Under a transformer platform runs a level square tube, 50 mm wide, its corners rounded to 6 mm. A slanting brace from the pole holds it up, and this piece joins the two.

- Datum: the middle of the tube's underside, seen from the side.
- The brace's bolt, M16, lies 35 mm below the datum and 25 mm toward the pole.
- The brace is an angle whose flat leg lies against this piece. It comes up from the pole's side at 53° to the level.
- It pushes along its length with 8.8 kN.
- The bolt and its nut must be reachable from both sides with a spanner.
- The joint to the tube is permanent.
- Galvanised after welding, outdoors.
- 500 a year.

Followed upward from the bolt, the brace's push meets the tube's underside within 2 mm of its middle. A plate welded there is hardly bent in its own plane, so I use one flat piece. The brace lies beside it and so also bends it sideways, which a load test has to clear.

I take 6 mm S235. The bolt presses on it with 8,800 / (16 x 6) = 92 MPa. The welded edge is 50 mm long, the tube's full width, but between the tube's rounded corners it meets only 38 mm of flat. I count on that length alone: it carries about 31 MPa of pressure and 23 MPa of shear.

From that edge the outline leans toward the pole and runs round an 18 mm hole. It keeps 24 mm from the hole's centre to the lower edge and to the edge on the pole's side, so 15 mm of steel is left there. The two lower corners are rounded to 15 mm, as nothing needs them. Both faces stay flat and open for washer and spanner.

Laser cutting gives outline and hole at once; tumbling breaks the edges for the zinc.

The part in OpenSCAD (millimetres):

```openscad
// Brace lug. Hangs under the cross member; its origin is the middle of the welded edge.

$fn = 96;

CLEAR_16 = 18;
TANK_Z = 600;
FOOT_H = 80;
BAND_T = 6;
BEAM_H = 80;
BEAM_TOP = TANK_Z - FOOT_H;
BEAM_Z = BEAM_TOP - BEAM_H / 2;
CROSS_X = 275;
CROSS_W = 50;
BRACE_TOP = [300, 420];
BRACE_END = 24;
CORNER_R = 15;
eps = 0.01;

eye = [BRACE_TOP[0] - CROSS_X, BRACE_TOP[1] - BEAM_Z + CROSS_W / 2];
left = eye[0] - BRACE_END;
right = eye[0] + BRACE_END;
bottom = eye[1] - BRACE_END;

// angle inside the lower left corner, between the bottom and the sloping edge
corner_angle = atan2(-bottom, -CROSS_W / 2 - left);

module outline() {
    hull() {
        polygon([[-CROSS_W / 2, 0], [right, eye[1] / 2], [CROSS_W / 2, 0]]);
        translate([left + CORNER_R / tan(corner_angle / 2), bottom + CORNER_R])
            circle(r = CORNER_R);
        translate([right - CORNER_R, bottom + CORNER_R])
            circle(r = CORNER_R);
    }
}

difference() {
    linear_extrude(height = BAND_T)
        outline();
    translate([eye[0], eye[1], -eps])
        cylinder(h = BAND_T + 2 * eps, d = CLEAR_16);
}
```
